Each steered wheel of our rover turns on a servo with a driven horn below and an idler above. This part joins the two so that they turn together, and guides the wheel motor's 4 mm lead round the servo. Eight a year.

Datum: the steering axis at the servo's middle height.

- Horn and idler: 22 mm discs, outer faces 21 mm below and above the datum, each with four M2.5 threads on a 16 mm circle at 45° to straight ahead.
- Servo case: 12 mm ahead of the axis, 18 mm to each side. Screw heads on one side stand 22.7 mm from the axis.
- A wheel bracket is clamped beneath, by the horn's screws.

It swings 90° each way. The wheel puts 6.4 N m into the horn, whose own bearing is the main support; any help from the idler is welcome. The lead needs two ties, beside the servo's front.

A U of 2 mm 5052 sheet reaches round the servo: two arms 42 mm apart inside, joined by a web. It is laser cut flat and both arms are folded up with a 2 mm inner radius, so the only tooling is the press brake's.

The web's inner face is 29 mm from the axis. At full lock it passes the screw heads at 22.7 mm with 6 mm to spare. The arms are 28 mm wide with round ends, enough for the 22 mm discs.

The lower arm is clamped flat between bracket and horn, so the wheel's load goes straight through it. Each arm has a 14 mm slot across it, and would yield there at about 14 x 2²/6 x 190 MPa = 1.8 N m. So the yoke can't replace the horn's bearing, and how much it shares must be tested.

A lug widens the web by 12 mm on one side, with two slots 18 mm apart for the lead's ties. The part is tumbled and anodised black.

The part in FreeCAD (millimetres):

```python
"""Steering yoke."""

import math
import FreeCAD as App
import Part
from FreeCAD import Vector

M2_5 = 2.9
SERVO_H = 36
HORN_H = 3
HORN_PCD = 16
YOKE_T, YOKE_R, YOKE_W, YOKE_REACH, YOKE_TAB, YOKE_TAB_H = 2, 2, 28, 29, 12, 30
YOKE_GAP = SERVO_H + 2 * HORN_H
TIES_Z = (-9, 9)
TIE_Y = 16.5
TIE_W = 2.5
HORN_HOLES = [Vector(HORN_PCD / 2 * math.cos(math.radians(a)), HORN_PCD / 2 * math.sin(math.radians(a)), 0) for a in (45, 135, 225, 315)]
Z = Vector(0, 0, 1)


def slot(length, width, pos, angle=0):
    """A slot cutter through the sheet, length over its round ends."""
    r = width / 2
    a = length / 2 - r
    wire = Part.Wire([
        Part.makeLine(Vector(-a, -r, 0), Vector(a, -r, 0)),
        Part.Arc(Vector(a, -r, 0), Vector(a + r, 0, 0), Vector(a, r, 0)).toShape(),
        Part.makeLine(Vector(a, r, 0), Vector(-a, r, 0)),
        Part.Arc(Vector(-a, r, 0), Vector(-a - r, 0, 0), Vector(-a, -r, 0)).toShape(),
    ])
    cutter = Part.Face(wire).extrude(Vector(0, 0, YOKE_T))
    cutter.rotate(Vector(0, 0, 0), Z, angle)
    cutter.translate(pos)
    return cutter


def yoke_arm(root):
    """An arm from x = root to its round end on the horn."""
    r = YOKE_W / 2
    outline = Part.Wire([
        Part.makeLine(Vector(root, -r, 0), Vector(0, -r, 0)),
        Part.Arc(Vector(0, -r, 0), Vector(r, 0, 0), Vector(0, r, 0)).toShape(),
        Part.makeLine(Vector(0, r, 0), Vector(root, r, 0)),
        Part.makeLine(Vector(root, r, 0), Vector(root, -r, 0)),
    ])
    arm = Part.Face(outline).extrude(Vector(0, 0, YOKE_T))
    holes = [Part.makeCylinder(4, YOKE_T)]
    holes += [Part.makeCylinder(M2_5 / 2, YOKE_T, p) for p in HORN_HOLES]
    holes.append(slot(14, 4, Vector(-17, 0, 0), 90))
    return arm.cut(holes)


def yoke_web():
    """The web between the bends (x up the web), with its hole pattern and the lug that the motor lead is tied to."""
    length = YOKE_GAP - 2 * YOKE_R
    web = Part.makeBox(length, YOKE_W, YOKE_T, Vector(-length / 2, -YOKE_W / 2, 0))
    lug = Part.makeBox(YOKE_TAB_H, YOKE_TAB, YOKE_T, Vector(-YOKE_TAB_H / 2, YOKE_W / 2, 0))
    top = YOKE_W / 2 + YOKE_TAB
    corners = [e for e in lug.Edges
               if abs(e.CenterOfMass.y - top) < 1e-4 and abs(e.CenterOfMass.z - YOKE_T / 2) < 1e-4
               and abs(abs(e.CenterOfMass.x) - YOKE_TAB_H / 2) < 1e-4]
    web = web.fuse(lug.makeFillet(3, corners))
    holes = [Part.makeCylinder(4, YOKE_T)]
    holes += [Part.makeCylinder(1.1, YOKE_T, p) for p in HORN_HOLES]
    holes += [slot(10, 3, Vector(x, 0, 0), 90) for x in (-11.5, 11.5)]
    holes += [slot(2 * TIE_W + 1, TIE_W, Vector(z, TIE_Y, 0)) for z in TIES_Z]
    return web.cut(holes)


def yoke_bend(root, s):
    """The quarter bend from the web to the upper (s = 1) or lower (s = -1) arm."""
    def point(r, angle):
        a = math.radians(angle)
        return Vector(root - r * math.cos(a), -YOKE_W / 2, s * (YOKE_GAP / 2 - YOKE_R + r * math.sin(a)))

    inner, outer = YOKE_R, YOKE_R + YOKE_T
    profile = Part.Wire([
        Part.Arc(point(outer, 0), point(outer, 45), point(outer, 90)).toShape(),
        Part.makeLine(point(outer, 90), point(inner, 90)),
        Part.Arc(point(inner, 90), point(inner, 45), point(inner, 0)).toShape(),
        Part.makeLine(point(inner, 0), point(outer, 0)),
    ])
    return Part.Face(profile).extrude(Vector(0, YOKE_W, 0))


root, half = YOKE_R - YOKE_REACH, YOKE_GAP / 2
arm, web = yoke_arm(root), yoke_web()
bends = [yoke_bend(root, s) for s in (1, -1)]  # the two bends
arms = [arm.translated(Vector(0, 0, z)) for z in (half, -half - YOKE_T)]
place = App.Placement(Vector(-YOKE_REACH, 0, 0), App.Rotation(Vector(0, 1, 0), -90))
web = web.transformed(place.toMatrix())

result = web.multiFuse(bends + arms).removeSplitter()
Part.show(result)
```
